A claw's drive screw pulls both fingers by a hardened 10 mm cross pin, and each finger's lever takes the pin in a slot 14 mm wide, 16.9 mm long and 5 mm deep, with corners of 2.8 mm at one end and 4.5 mm at the other. The pin's ends lie 0.5 mm inside the levers' outer faces and have 0.5 mm chamfers. Between pin and slot sits this piece, which must turn on the pin as the finger swings through 32 degrees and slide 0.85 mm along the slot. Each lever is pulled across its slot with up to 3,230 N, and 3,620 N at peak. The lever is anodised aluminium, the joint is greased but open to dirt, and 120 are needed a year.

A bare pin would touch the aluminium slot along a line and dig in. A block turns that into two sliding faces: a round one on the pin and a flat one in the slot.

I make it of phosphor bronze, which runs well on both hardened steel and anodised aluminium. It is milled from flat bar and reamed.

It is 14 mm long and 13.92 mm across, for 0.08 mm of play in the slot. The 2.8 mm corners match the slot's tighter end and leave 8.4 mm of flat. At 4.9 mm thick that is 41 mm², so 3,230 N presses with 78 MPa. The pin stops short of the block's outer face, so with its chamfer off it bears on 3.95 mm of the 10.03 mm bore's length, which sees 82 MPa. Both are high but slow, and the travel is short.

Beside the bore 1.9 mm of bronze remains, backed by the slot's wall where the load passes.

The model, in CadQuery:

```python
"""Grip block."""

import cadquery as cq

LEVER_T = 5
GRIP_PIN_D = 10
GRIP_BLOCK = 14
GRIP_BLOCK_R = 2.8

result = (
    cq.Workplane("XY")
    .rect(GRIP_BLOCK, GRIP_BLOCK - 0.08)
    .extrude(LEVER_T - 0.1)
    .edges("|Z")
    .fillet(GRIP_BLOCK_R)
    .faces(">Z")
    .workplane(origin=(0, 0, 0))
    .hole(GRIP_PIN_D + 0.03)
)
```
